The driver aims the water cannon from this panel, which also closes the control box. It stays in the cab. Yearly need: 1,000.

Coordinates are from the panel's centre, x to the right, y away from the driver. The controls and their threads:

- joystick, 22 mm, at (-54, 0), with a body 36 square underneath
- fuse holder, 12 mm, at (-24, -36)
- three buttons, 12 mm, at (16, -36), (47.5, -36) and (79, -36)
- two speed knobs, 7 mm, at (30, 40) and (68, 40); their thread is only 6.5 long and its nut takes 2

The box below has an outline of 200 x 120 with 5 mm corners, and M4 inserts on 188 x 108. Ribs stand on its rim, 1.2 wide and 2 high, centred 98.1 and 58.1 mm from the middle, 88 long on the short sides and 168 on the long ones. The M4 x 20 screws have heads 8 across and 3.1 high and need 8 mm of thread in the inserts. Nothing should catch a sleeve.

The short thread of the speed knobs limits the panel's thickness. At 2.5 mm it leaves 4 mm above the panel for a 2 mm nut, and the same wall runs all round. I mould the lid in ABS.

All seven control holes point along the mould's pull, so pins form them and nothing is drilled. They have 0.2 to 0.3 mm of clearance: 22.3, 12.2 and 7.2.

The lid is 15 high, which gives its edge stiffness and its corner posts length. The screw heads sink into seats 3.6 deep and end 0.5 below the surface. From there 11.4 mm of post remains, so 8.6 mm of each screw enters its insert.

Steps along the inner edge, 1.4 wide and 2.2 deep, take the box's ribs. They are open to the inside, and leave 0.2 mm of play outside the ribs, above them and at their ends. The sides have 1 degree of draft, and the top edge is rounded to 1.5 mm so that it doesn't catch.

CAD program (CadQuery, mm):

```python
"""Lid."""

import cadquery as cq

BOX_L = 200
BOX_W = 120
LID_H = 15
BOX_R = 5
BOX_WALL = 2.5
BOX_DRAFT = 1
BOX_EDGE = 1.5
LID_SCREWS, LID_SEAT, CORNER_BOSS_D = (188, 108), 3.6, 10
BOX_FILLET = BOX_WALL / 2  # inside, where walls, floor and corner bosses meet
STICK_AT = (-54, 0)
FUSE_AT = (-24, -36)
BUTTONS_AT, KNOBS_AT = [(16 + 31.5 * k, -36) for k in range(3)], [(30, 40), (68, 40)]
STICK_HOLE = 22.3
BUTTON_HOLE = 12.2
POT_HOLE = 7.2
CLEARANCE = {4: 4.5, 5: 5.5, 6: 6.6, 8: 9}
LID_HOLES = [(sx * LID_SCREWS[0] / 2, sy * LID_SCREWS[1] / 2) for sx in (-1, 1) for sy in (-1, 1)]
PANEL_HOLES = [(STICK_AT, STICK_HOLE), (FUSE_AT, BUTTON_HOLE), *[(at, BUTTON_HOLE) for at in BUTTONS_AT], *[(at, POT_HOLE) for at in KNOBS_AT]]
TONGUE_W = 1.2
TONGUE_H = 2
TONGUE_PLAY = 0.2

SEAM = cq.Plane(origin=(0, 0, -LID_H))


def box_form(end, inset=0):
    """The drafted form from the seam to z = end; on the outside its far edge is rounded."""
    outline = cq.Sketch().rect(BOX_L - 2 * inset, BOX_W - 2 * inset).vertices().fillet(BOX_R - inset / 2)
    form = cq.Workplane(SEAM).placeSketch(outline).extrude(end + LID_H, taper=BOX_DRAFT)
    if not inset:
        form = form.faces(">Z").edges().fillet(BOX_EDGE)
    return form


def box_room(end):
    """The room inside the lid, less the corner bosses, with its corners rounded."""
    corners = [(x + 5 * x / abs(x), y + 5 * y / abs(y)) for x, y in LID_HOLES]
    outlines = (
        cq.Sketch()
        .push(corners)
        .rect(CORNER_BOSS_D + 10, CORNER_BOSS_D + 10)
        .reset()
        .vertices()
        .fillet(CORNER_BOSS_D / 2)
    )
    bosses = cq.Workplane(SEAM).placeSketch(outlines).extrude(end + LID_H, taper=-BOX_DRAFT / 2)
    room = box_form(end, BOX_WALL).cut(bosses)

    def rounded(e):
        c = e.Center()
        upright = abs(e.tangentAt(0.5).z) > 0.9
        on_wall = min(BOX_L / 2 - abs(c.x), BOX_W / 2 - abs(c.y)) < 2 * BOX_WALL
        return c.z > end - 0.01 or (upright and on_wall)

    return room.edges().filter(rounded).fillet(BOX_FILLET)


def tongue(play):
    """Ribs on the box's rim that locate the lid; with play, the lid's recesses for them."""
    across = TONGUE_W + 2 * play
    x = (BOX_L - 2 * BOX_WALL + TONGUE_W) / 2
    y = (BOX_W - 2 * BOX_WALL + TONGUE_W) / 2
    return (
        cq.Workplane(SEAM)
        .pushPoints([(0, -y), (0, y)])
        .rect(LID_SCREWS[0] - 20 + 2 * play, across)
        .extrude(TONGUE_H + play)
        .pushPoints([(-x, 0), (x, 0)])
        .rect(across, LID_SCREWS[1] - 20 + 2 * play)
        .extrude(TONGUE_H + play)
    )


lid = box_form(0).cut(box_room(-BOX_WALL)).cut(tongue(TONGUE_PLAY))

shank = cq.Solid.makeCone(CLEARANCE[4] / 2 + 0.15, CLEARANCE[4] / 2, LID_H, pnt=cq.Vector(0, 0, -LID_H))
seat = cq.Solid.makeCone(4.15, 4.25, LID_SEAT, pnt=cq.Vector(0, 0, -LID_SEAT))
screw_holes = cq.Workplane("XY").pushPoints(LID_HOLES)
lid = lid.cut(screw_holes.eachpoint(lambda loc: shank.moved(loc)))
lid = lid.cut(screw_holes.eachpoint(lambda loc: seat.moved(loc)))

for at, d in PANEL_HOLES:
    lid = lid.cut(cq.Workplane("XY").center(*at).circle(d / 2).extrude(-BOX_WALL))

result = lid
```
